When a liquid cartridge is pushed into its dock, something must press it forward under a catch so that it neither rattles nor lifts. The spring hangs on the dock's flat rear wall from one M2 screw; take that as datum. The seated cartridge's back is about 3.6 mm off the wall and should be pressed some 22 mm below the screw, with 4 to 7 N. The catch stands out 1.5 mm from the dock's front wall, so a cartridge must go up to 1.5 mm further back to pass it. Above the screw there are 5.5 mm to the dock's roof, and the wall there is about 17 mm wide, open at both sides. The dock is plastic and stands on a sensitive load cell, so the spring may touch nothing but dock and cartridge. Cartridges come and go daily and drip saline or cleaner. With five docks in a machine and 150 machines, that is 750 springs a year.

A leaf does this in one piece. I take hard 301 stainless strip, 0.3 mm thick and 14 mm wide, which springs well and resists saline. It is laser-cut and then formed, which suits 750 a year without a stamping die.

A flat tab with a 2.4 mm hole lies on the wall. From a bend 3 mm below the screw, the leaf leans out 6.4 mm over the next 19 mm, so the cartridge pushes it back about 3 mm. The free length is 20 mm and the second moment 14 x 0.3³ / 12 = 0.032 mm⁴, so the force is 3 x 190,000 x 0.032 x 3 / 20³, about 6 to 7 N; give at the screw lowers it towards 5 N.

With the cartridge seated, the bending stress is about 640 MPa, which hard-rolled 301 carries without setting. On its way past the catch the cartridge pushes the leaf back up to 4.5 mm, and the stress rises to 640 x 4.5 / 3 = 960 MPa. Full-hard 301 yields from about 965 MPa, which leaves no margin, so the strip must be ordered harder, with a tensile strength of at least 1,500 MPa. Below the contact the end turns back toward the wall, so the cartridge meets a rounded bend of 2 mm radius and no sharp edge.

That end is short: it finishes 2.5 mm below the bend and 0.6 mm back from it, and still clears the wall by a little over 0.4 mm when a cartridge passes the catch. An end 4 mm below and 2 mm back would meet the wall after about 3.5 mm of travel, 1 mm short of what the catch asks, and the cartridge would crush the leaf. The screw has a slotted pan head, 1.3 mm high, which stands 1.6 mm off the wall with the leaf under it: a cap head would stand 2.3 mm off, and the cartridge's back comes to 2.1 mm.

The part in OpenSCAD (millimetres):

```openscad
// Dock spring. It stands free until a cartridge is pushed in, and then presses that under the heel's catch: 3 mm of travel take 5 to 7 N.
//
// x runs forward and z up; the dock's rear wall is at x = -9.2, and the screw at z = 64.

$fn = 96;
eps = 0.01;

CLEAR = 2.4;  // for an M2 screw
DOCK_REAR = -13;
DOCK_WALL = DOCK_REAR + 3.8;
SPRING_SCREW = 64;
thickness = 0.3;
width = 14;

function unit(v) = v / norm(v);
function left(v) = [-v.y, v.x];
function xy(c) = [c.x, c.y];

// The points of an arc that rounds the corner between two others.
function arc(before, here, after, radius) =
    let (
        back = unit(before - here),
        on = unit(after - here),
        half = acos(back * on) / 2,
        centre = here + unit(back + on) * radius / sin(half),
        turn = sign(cross(-back, on)),
        out = left(back) * turn,
        start = atan2(out.y, out.x),
        sweep = 180 - 2 * half,
        steps = ceil(sweep * $fn / 360)
    )
    [for (i = [0:steps])
        let (a = start + turn * sweep * i / steps)
        centre + radius * [cos(a), sin(a)]];

// The outline through corners [u, v, radius].
function rounded_edges(corners) =
    let (count = len(corners))
    [for (k = [0:count - 1])
        let (c = corners[k])
        each c[2] > 0
            ? arc(xy(corners[(k + count - 1) % count]), xy(c), xy(corners[(k + 1) % count]), c[2])
            : [xy(c)]];

// An open path of corners, moved to its left; the radii follow.
function beside(path, by) =
    let (last = len(path) - 1)
    [for (k = [0:last])
        let (
            i = max(k, 1),
            j = min(k + 1, last),
            before = unit(xy(path[i]) - xy(path[i - 1])),
            after = unit(xy(path[j]) - xy(path[j - 1])),
            at = xy(path[k]) + left(before + after) * by / (1 + before * after),
            radius = path[k][2] > 0 ? path[k][2] - sign(cross(before, after)) * by : 0
        )
        [at.x, at.y, radius]];

// The section of a bent sheet that lies to the left of the path.
module bent(path, thickness) {
    other = beside(path, thickness);
    polygon(rounded_edges(concat(path, [for (k = [len(other) - 1:-1:0]) other[k]])));
}

difference() {
    // The end is short, to clear the wall while a cartridge passes the catch
    rotate([90, 0, 0])
        linear_extrude(width, center = true)
            bent([
                [DOCK_WALL, 68, 0],
                [DOCK_WALL, 61, 2],
                [DOCK_WALL + 6.4, 42, 2],
                [DOCK_WALL + 5.8, 39.5, 0]
            ], thickness);

    // for a slotted pan head, 1.3 high
    translate([DOCK_WALL - eps, 0, SPRING_SCREW])
        rotate([0, 90, 0])
            cylinder(d = CLEAR, h = 1 + eps);
}
```
